- Root fitting of a glider's hinged right wing panel; it also carries the flap servo.
- Datum: hinge axis; x outboard, y aft from the front hinge's middle. Stations run along the upper skin from the leading edge.
- Forks on the fixed wing: gaps 3.6 mm wide at y 0 and 59.7, for a 0.8 mm pin.
- Panel: 1.5 mm cambered foam above, underside 1.2 mm over the axis at the hinges and about 1.9 mm midway; edge notches at stations 40 and 70.
- Panel spar: 2 × 2 mm tube under the foam from x 2.5, station 31.5.
- Travel 60°, from 15° below level to 45° above; the fixed wing rises outboard at 11°. Air moment 24 N mm.
- Drive: 8 mm servo arm in the plane y 7.5, turning at most 120°; shaft 24 mm inboard of the axis and 8.25 mm under it, along and square to the fixed wing; 26 N mm lasting torque; 0.8 mm wire pushrod, 25 mm long.
- Flap servo: 16 × 8 mm, 9 mm deep below its ears, at x 45.4 to 54.4; shaft at station 23, 7 mm below the upper skin.
- Flap servo's lead: three 0.6 mm wires side by side, crossing the hinge in a slack loop; held on the panel at y 28.
- Flap hinge: station 80, moment 5 N mm.
- 5 a year.

The horn's length settles the drive. At 8 mm, equal to the arm, the lasting torque is 26 N mm against 24 needed. At 15 mm the arm would have to turn 139°, beyond its 120°. I take 12 mm, which gives 39 N mm for about 97° of arm travel.

Sintered PA12 lets the horn, knuckles and servo seat be one piece without a tool. The horn is 1.2 mm thick and stands directly under a 12 mm long socket for the spar, so its moment goes into the tube and not into the foam.

The knuckles are 3.0 and 2.4 mm long, so that the front one locates the panel and the rear one floats. They are drilled to 0.9 mm to run freely on the pin.

A thin bar along the spar reaches out to the flap servo's seat, a U with 3 mm cheeks whose back follows the camber. From there a stub rib, 1 mm thick, runs aft to station 77 and carries the flap's moment to the spar.

CAD program (FreeCAD, mm):

```python
"""Right panel rib. Drawn as a left one and mirrored, so outboard is -x in the result."""

import math
import FreeCAD as App
import Part
from FreeCAD import Vector


class Servo:
    def __init__(self, length, width, down, up, boss, blade):
        self.length, self.width, self.down = length, width, down
        self.up, self.boss, self.blade = up, boss, blade


DIHEDRAL_RANGE = (-15, 45)
FOAM = 1.5  # polystyrene foam sheet
NOSE_R, NOSE_TURN = 60, 25  # drooped leading edge
CREST = 2  # straight between the two radii
BACK_R, BACK_TURN = 600, 4.5  # straight from here to the trailing edge
ENTRY = 23.7  # slope of the skin at the leading edge
VEE = 11
FLAP_HORN_X = 63
PANEL_SPAR_FROM, PANEL_SPAR_L = 2.5, 105  # a square tube, in line with the dihedral horn
LUG_STATIONS, LUG_W, LUG_L, LUG_SUNK = (40, 70), 1.2, 4, 0.2  # each hinge rib has two lugs in notches of the foam's edge
BOOM = 2  # side of the panel spar's tube
SADDLE_L = 3
GLUE_PLAY, WALL = 0.1, 0.8  # glue line a side; wall of printed pieces
LEAD_IN = 0.3
KNUCKLE_STATIONS, AXIS_DROP = (24, 84), 1.2  # the axis lies this far under the foam
KNUCKLE_D, FORK_L, CHEEK_L = 2.6, 8, 2.2
KNUCKLE_PLAYS = (0.3, 0.6)  # a side: the front fork locates the panel, the rear one lets it float
KNUCKLE_BORE = 0.9
EYE_BORE = 0.9
DRILL_STOCK = 0.01  # a side, on top of the 0.1 to 0.2 by which sintered bores come out small
RIB_FROM, RIB_TO = 19, 89  # the ribs end at their forks, where the drill's nut needs room
RIB_IN, RIB_W, RIB_DEPTH = 1.6, 4.5, 2
EARS_Y = -2
HORN_EYE_R = 1.8
SPAR_SOCKET_L = 12  # leads the horn's moment into the panel's spar
STUB_TO, STUB_T, STUB_DEPTH = 77, 1, 2.5  # leads the flap's moment into that spar
HOOK_YS = {-1: 41, 1: 28}  # hold the flap lead's loop, inboard and outboard of the hinge
HOOK_L, HOOK_GAP, HOOK_DROP, HOOK_MOUTH = 3.2, 1.4, 0.8, 0.5  # the lead is pushed in edgewise through the mouth
BIG = Servo(length=20, width=8.5, down=11, up=4, boss=2.5, blade=1.2)  # 3.7 g class
SMALL = Servo(length=16, width=8, down=9, up=3.5, boss=2, blade=1)  # 1.9 g class
HUB_GAP = 0.4
HUB_H = 3.2
SEAT_PLAY, CHEEK_H, SEAT_DROP = 0.2, 3, 1.5  # the flap servo lies this far under the camber
DIHEDRAL_HORN = 12
DIHEDRAL_ROD_SLOPE = 10
FLAP_SERVO_STATION = 23


def sin(degrees):
    return math.sin(math.radians(degrees))


def cos(degrees):
    return math.cos(math.radians(degrees))


def heading(a, b):
    return math.degrees(math.atan2(b[1] - a[1], b[0] - a[0]))


def polar(at, length, degrees):
    return at[0] + length * cos(degrees), at[1] + length * sin(degrees)


NOSE_END = NOSE_R * math.radians(NOSE_TURN)
BACK_START = NOSE_END + CREST
BACK_END = BACK_START + BACK_R * math.radians(BACK_TURN)


def slope(station):
    """Angle of the skin to the chord."""
    back = min(max(station, BACK_START), BACK_END) - BACK_START
    return ENTRY - math.degrees(min(station, NOSE_END) / NOSE_R + back / BACK_R)


def skin(station, depth=0):
    """Place (y, z) in the section; the leading edge is the origin and the chord lies along y."""
    at, start = (0, 0), 0
    for end, radius in ((NOSE_END, NOSE_R), (BACK_START, 0), (BACK_END, BACK_R), (math.inf, 0)):
        a, b = slope(start), slope(min(station, end))
        at = polar(at, 2 * radius * sin((a - b) / 2) if radius else min(station, end) - start, (a + b) / 2)
        if station <= end:
            return polar(at, depth, b - 90)
        start = end


def band(start, end, top, bottom, x):
    """Section at x of a layer that follows the skin between two stations and two depths."""
    def point(station, depth):
        return Vector(x, *skin(station, depth))

    stations = [start, *(s for s in (NOSE_END, BACK_START, BACK_END) if start < s < end), end]
    edges = []
    for depth in (top, bottom):
        for a, b in zip(stations, stations[1:]):
            if abs(slope(a) - slope(b)) < 1e-9:
                edges.append(Part.LineSegment(point(a, depth), point(b, depth)).toShape())
            else:
                edges.append(Part.Arc(point(a, depth), point((a + b) / 2, depth), point(b, depth)).toShape())
    for s in (start, end):
        edges.append(Part.LineSegment(point(s, top), point(s, bottom)).toShape())
    return Part.Face(Part.Wire(Part.sortEdges(edges)[0]))


def plate(points, x, width):
    """Plate square to x, from its corners (y, z)."""
    corners = [Vector(x, y, z) for y, z in points]
    return Part.Face(Part.makePolygon(corners + corners[:1])).extrude(Vector(width, 0, 0))


def on_skin(x, station, depth=0):
    """Frame on the skin: y along it, z out of it."""
    return App.Placement(Vector(x, *skin(station, depth)), App.Rotation(Vector(1, 0, 0), slope(station)))


KNUCKLES = [skin(s, FOAM + AXIS_DROP) for s in KNUCKLE_STATIONS]
KNUCKLE_YS = (0, math.dist(*KNUCKLES))
AXIS = App.Placement(Vector(0, *KNUCKLES[0]), App.Rotation(Vector(1, 0, 0), heading(*KNUCKLES)))  # y along the hinge, from the front knuckle
TO_AXIS = AXIS.inverse().toMatrix()
MID_DIHEDRAL = sum(DIHEDRAL_RANGE) / 2
DIHEDRAL_EYE = 90 - DIHEDRAL_ROD_SLOPE + MID_DIHEDRAL - VEE  # the horn stands square to its pushrod in the middle of the range


def arm_height(servo):
    """Middle of the arm's blade above the underside of the ears."""
    return servo.up + servo.boss + HUB_GAP + HUB_H - servo.blade / 2


def case_middle(servo):
    return (servo.width - servo.length) / 2


def seat_length():
    return SMALL.length + 2 * (SEAT_PLAY + WALL + 0.1)


DIHEDRAL_PLANE = App.Placement(Vector(0, EARS_Y + arm_height(BIG), 0), App.Rotation(Vector(1, 0, 0), -90))
PANEL_SPAR = on_skin(0, KNUCKLE_STATIONS[0] + DIHEDRAL_PLANE.Base.y, FOAM)  # in the panel, on the foam's underside
FLAP_SEAT_STATION = FLAP_SERVO_STATION + case_middle(SMALL)
FLAP_SEAT_X = FLAP_HORN_X - arm_height(SMALL) - SMALL.down / 2
FLAP_SEAT = on_skin(FLAP_SEAT_X, FLAP_SEAT_STATION, FOAM + SEAT_DROP) * App.Placement(
    Vector(0, -case_middle(SMALL), 0), App.Rotation())  # on the seat's floor, over the servo's shaft


def flap_servo_seat():
    """Its back follows the foam's camber, and the servo hangs under it. Origin on its floor, over the servo's shaft."""
    middle, half, inside = case_middle(SMALL), seat_length() / 2, SMALL.length / 2 + SEAT_PLAY
    seat = plate([
        (middle - half, -CHEEK_H),
        (middle - half, 2 * SEAT_DROP),
        (middle + half, 2 * SEAT_DROP),
        (middle + half, -CHEEK_H),
        (middle + inside + LEAD_IN, -CHEEK_H),
        (middle + inside, LEAD_IN - CHEEK_H),
        (middle + inside, 0),
        (middle - inside, 0),
        (middle - inside, LEAD_IN - CHEEK_H),
        (middle - inside - LEAD_IN, -CHEEK_H),
    ], -SMALL.down / 2, SMALL.down)
    foam = band(FLAP_SEAT_STATION - half - 2, FLAP_SEAT_STATION + half + 2, -2 * FOAM, FOAM, FLAP_SEAT_X - SMALL.down)
    foam = foam.extrude(Vector(2 * SMALL.down, 0, 0)).transformed(FLAP_SEAT.inverse().toMatrix())
    width, length = SMALL.down - 4, seat_length() - 6
    window = Part.makeBox(width, length, 2 * SEAT_DROP, Vector(-width / 2, middle - length / 2, 0))
    window = window.makeFillet(1, [e for e in window.Edges if e.BoundBox.ZLength > SEAT_DROP])
    return seat.cut(foam).cut(window)


def rib_bar(way, knuckles, bore):
    """What both hinge ribs share, in the hinge's frame: a flange under the foam with two lugs, a web, the lead's hook, and knuckles, each a place y and a length."""
    web = band(RIB_FROM, RIB_TO, FOAM + WALL / 2, FOAM + 2 * RIB_DEPTH, way * RIB_IN)
    web = web.extrude(Vector(way * WALL, 0, 0)).transformed(TO_AXIS)
    web = web.common(Part.makeBox(20, 120, 20, Vector(-10, -30, -RIB_DEPTH)))
    flange = band(RIB_FROM, RIB_TO, FOAM, FOAM + WALL, way * RIB_IN)
    flange = flange.extrude(Vector(way * RIB_W, 0, 0)).transformed(TO_AXIS)
    pieces = [web]

    for station in LUG_STATIONS:
        end, foot = LUG_L / 2, LUG_SUNK - FOAM - WALL / 2
        lug = plate([(-end, foot), (end, foot), (end, -LEAD_IN), (end - LEAD_IN, 0), (LEAD_IN - end, 0), (-end, -LEAD_IN)],
                    -LUG_W / 2, LUG_W)
        frame = AXIS.inverse() * on_skin(way * (RIB_IN + LUG_W / 2), station, LUG_SUNK)
        pieces.append(lug.transformed(frame.toMatrix()))

    y, inner, outer = HOOK_YS[way], HOOK_L / 2, HOOK_L / 2 + WALL
    bottom = -HOOK_DROP - HOOK_GAP
    pieces.append(plate([
        (y - outer, bottom - WALL),
        (y - outer, AXIS_DROP),
        (y + outer, AXIS_DROP),
        (y + outer, -HOOK_DROP),
        (y - inner, -HOOK_DROP),
        (y - inner, bottom),
        (y + inner, bottom),
        (y + inner, -HOOK_DROP - HOOK_MOUTH),
        (y + outer, -HOOK_DROP - HOOK_MOUTH),
        (y + outer, bottom - WALL),
    ], way * (RIB_IN + RIB_W), -way * WALL))

    bores = []
    r, reach, top = KNUCKLE_D / 2, way * (RIB_IN + WALL), 0.3
    for y, length in knuckles:
        start, end = y - length / 2, y + length / 2
        upper = Vector(way * math.sqrt(r ** 2 - top ** 2), start, top)
        lower = Vector(0, start, -r)
        arc = Part.Arc(upper, Vector(-way * r, start, 0), lower).toShape()
        arm = Part.makePolygon([lower, Vector(reach, start, -r), Vector(reach, start, top), upper])
        pieces.append(Part.Face(Part.Wire([arc, *arm.Edges])).extrude(Vector(0, length, 0)))
        sink = bore / 2 + LEAD_IN / 2
        bores.append(Part.makeCylinder(bore / 2 - DRILL_STOCK, length, Vector(0, start, 0), Vector(0, 1, 0)))
        bores.append(Part.makeCone(sink, 0, sink / math.tan(math.radians(30)), Vector(0, end, 0), Vector(0, -1, 0)))

    rib = flange.multiFuse(pieces).removeSplitter()
    for tool in bores:
        rib = rib.cut(tool)
    return rib


PANEL_KNUCKLES = [(y, FORK_L - 2 * (CHEEK_L + play)) for y, play in zip(KNUCKLE_YS, KNUCKLE_PLAYS)]


def dihedral_horn():
    """Plate with the pushrod's eye, under the spar's socket."""
    eye, z = polar((0, 0), DIHEDRAL_HORN, DIHEDRAL_EYE), -BIG.blade / 2
    root = (RIB_IN, RIB_DEPTH)
    # the inboard side runs into the eye's round just short of 190 degrees
    leave = 2 * (heading(root, polar(eye, HORN_EYE_R, 190)) + 90) - 190
    first, middle, last = (Vector(*polar(eye, HORN_EYE_R, a), z) for a in (20, 105, leave))
    corners = [root, (RIB_IN, 0), (RIB_IN + SPAR_SOCKET_L, 0), (RIB_IN + SPAR_SOCKET_L, WALL + 0.5),
               (RIB_IN + RIB_W, 2 * RIB_DEPTH)]
    sides = Part.makePolygon([last, *(Vector(x, y, z) for x, y in corners), first])
    outline = Part.Wire([Part.Arc(first, middle, last).toShape(), *sides.Edges])
    horn = Part.Face(outline).extrude(Vector(0, 0, BIG.blade))
    horn = horn.cut(Part.makeCylinder(EYE_BORE / 2 - DRILL_STOCK, BIG.blade, Vector(*eye, z)))
    return horn.transformed(DIHEDRAL_PLANE.toMatrix())


def make_left_panel_rib():
    """Hinge knuckles, and the dihedral horn under a socket for the panel's spar. A bar along the spar places the flap servo's seat and a stub rib to the flap.."""
    spar = (AXIS.inverse() * PANEL_SPAR).toMatrix()
    groove, stub_x = BOOM + 2 * GLUE_PLAY, FLAP_SEAT_X + SMALL.down / 4
    front = -groove / 2 - WALL
    socket = Part.makeBox(SPAR_SOCKET_L, groove + 2 * WALL, BOOM + WALL,
                          Vector(RIB_IN, front, -GLUE_PLAY - BOOM - WALL))
    bar = Part.makeBox(stub_x - RIB_IN, WALL, BOOM, Vector(RIB_IN, front, -GLUE_PLAY - BOOM))
    saddle = Part.makeBox(SADDLE_L, groove + 2 * (WALL + 1), BOOM + WALL,
                          Vector(stub_x - SADDLE_L / 2, front - 2, -2 * GLUE_PLAY - BOOM - WALL))
    seat = flap_servo_seat().transformed((AXIS.inverse() * FLAP_SEAT).toMatrix())
    stub = band(KNUCKLE_STATIONS[0] + DIHEDRAL_PLANE.Base.y, STUB_TO, FOAM, FOAM + STUB_DEPTH, stub_x - STUB_T / 2)
    stub = stub.extrude(Vector(STUB_T, 0, 0)).transformed(TO_AXIS)
    tube = Part.makeBox(PANEL_SPAR_L, groove, 2 * BOOM, Vector(PANEL_SPAR_FROM, -groove / 2, -BOOM))

    rib = rib_bar(1, PANEL_KNUCKLES, KNUCKLE_BORE)
    rib = rib.multiFuse([
        socket.transformed(spar),
        bar.transformed(spar),
        saddle.transformed(spar),
        seat,
        stub,
        dihedral_horn(),
    ]).removeSplitter()
    return rib.cut(tube.transformed(spar)).removeSplitter()


result = make_left_panel_rib().mirror(Vector(0, 0, 0), Vector(1, 0, 0))
Part.show(result)
```
